The washout door under a concrete hopper is a 10 mm plate, 1,916 mm long and 185 mm wide, with a sponge seal on top. It must stay straight, or the seal leaks: the seal is squeezed by 4 mm. Design the member that stiffens it from below.

Two pairs of hinge levers hold the door, 480 mm either side of its middle, and the member passes their load on to the plate. Concrete and seal press down with up to 17 kN, spread along the length. The door swings between end walls 1,920 mm apart. Their skirts reach 65 mm below the plate's underside, and the member should not hang lower than they do. Slurry and wash water run over it. 20 a year.

Levers at 480 mm leave the door's ends overhanging by about 470 mm. With 17 kN over 1.9 m, or 9 N/mm, each end bends with 9 × 468² / 2 = 0.99 kN m.

I lay a rectangular tube flat under the plate: 100 mm wide, 50 mm high, 5 mm thick. It stays 15 mm above the skirts' edges. Its modulus is about 21,000 mm³, so it sees 47 MPa, and bends at its ends by about 1 mm, well within the seal's 4 mm squeeze. A closed section also resists twisting between the levers.

Over its end caps it is 1,902 mm long, which leaves 9 mm to each end wall, more than the plate's 2 mm, and room to weld round its ends. Mild steel S235 is enough. It is sawn square at 1,896 mm, capped, welded on and painted with the door.

Through open ends, slurry and wash water would get in, set there, and rust it from inside, where no paint reaches. So each end has a cap of 3 mm plate, welded tight all round before the tube goes under the door. The cap is 3 mm smaller all round than the tube: its weld lies on the ends of the tube's walls, and doesn't stand up against the plate.

The model, in FreeCAD:

```python
"""Door stiffener."""

import FreeCAD as App
import Part
from FreeCAD import Vector

HOPPER_L = 1920
DOOR_TUBE = (100, 50, 5)
CAP_T, CAP_INSET = 3, 3  # the inset leaves room for the cap's weld on the ends of the tube's walls


def rounded_bar(w, h, r, length, x):
    """Bar along x from x, w wide in y, its long edges rounded."""
    bar = Part.makeBox(length, w, h, Vector(x, -w / 2, -h / 2))
    long_edges = [e for e in bar.Edges if abs(e.CenterOfMass.x - (x + length / 2)) < 1e-6]
    return bar.makeFillet(r, long_edges)


def box_tube(w, h, wall, length):
    """Rectangular tube along x, w wide in y; length on its centre line."""
    outer = rounded_bar(w, h, 2 * wall, length, -length / 2)
    inner = rounded_bar(w - 2 * wall, h - 2 * wall, wall, length + 2 * w, -length / 2 - w)
    return outer.cut(inner)


DOOR_TUBE_L = HOPPER_L - 24

stiffener = box_tube(*DOOR_TUBE, DOOR_TUBE_L)
w, h, wall = DOOR_TUBE
caps = [  # end caps, welded tight against slurry and water
    rounded_bar(w - 2 * CAP_INSET, h - 2 * CAP_INSET, 2 * wall - CAP_INSET, CAP_T, x)
    for x in (DOOR_TUBE_L / 2, -DOOR_TUBE_L / 2 - CAP_T)
]

result = stiffener.multiFuse(caps)
Part.show(result)
```
